Wet surgical hand tools, up to 2 kg, are laid in a small tray on the front of a cart, and this is its bottom. The tray's aluminium wall is a closed band, 258 x 60 mm inside with 16 mm corners, and this part is joined to it for good. Underneath, a bare stainless steel flange 184 mm wide supports it from y = 1 to 27 mm, measured rearward from the tray's centre, and its rounded front edge reaches to −7, with M4 threads at x = ±60, y = 16. Water has to run out and drip clear of that flange. Gloves must not catch on any edge. The order is for 100 a year.

A flat plate of 5052-H32, 2 mm thick, is enough for 20 N, since the flange carries its rear half and the wall stiffens the edge. This alloy welds to the aluminium wall and stands saline without paint, except where it lies on the stainless flange: saline that creeps in between eats the aluminium there. So the floor has to be bedded on the flange, and under its screws' heads, in neutral-cure silicone sealant.

It is 257.8 x 59.8 mm with 16 mm corners, so it drops into the band with 0.1 mm all round, close enough to weld.

Five drain slots, 28 x 4 mm and 50 mm apart, lie at y = −12. Their rear edges are at −10, 3 mm ahead of the flange, so the water falls past it. Two 4.5 mm holes at x = ±60, y = 16 take the M4 screws.

Plate and openings are cut by laser in one go. Tumbling then takes the sharp edges off, the slots' included.

The model, in CadQuery:

```python
"""Tray floor."""

import cadquery as cq

CLEAR = {2: 2.4, 2.5: 2.9, 3: 3.4, 4: 4.5, 5: 5.5, 6: 6.6, 8: 9, 10: 11, 12: 13.5}
TRAY_L = 262
TRAY_W = 64
TRAY_R = 18
TRAY_T = 2
TRAY_Y = -180
TRAY_SLOT = (28, 4)
BRACKET_SCREW_X = 60
TRAY_SCREWS = [(x, TRAY_Y + 16) for x in (-BRACKET_SCREW_X, BRACKET_SCREW_X)]

floor = (
    cq.Workplane("XY")
    .box(
        TRAY_L - 2 * TRAY_T - 0.2,
        TRAY_W - 2 * TRAY_T - 0.2,
        TRAY_T,
        centered=(True, True, False),
    )
    .edges("|Z")
    .fillet(TRAY_R - TRAY_T)
    .faces(">Z")
    .workplane(origin=(0, 0, TRAY_T))
    .pushPoints([(x, y - TRAY_Y) for x, y in TRAY_SCREWS])
    .hole(CLEAR[4])
    .faces(">Z")
    .workplane(origin=(0, -12, TRAY_T))
    .rarray(50, 1, 5, 1)
    .slot2D(*TRAY_SLOT)  # drains
    .cutThruAll()
)

result = floor
```
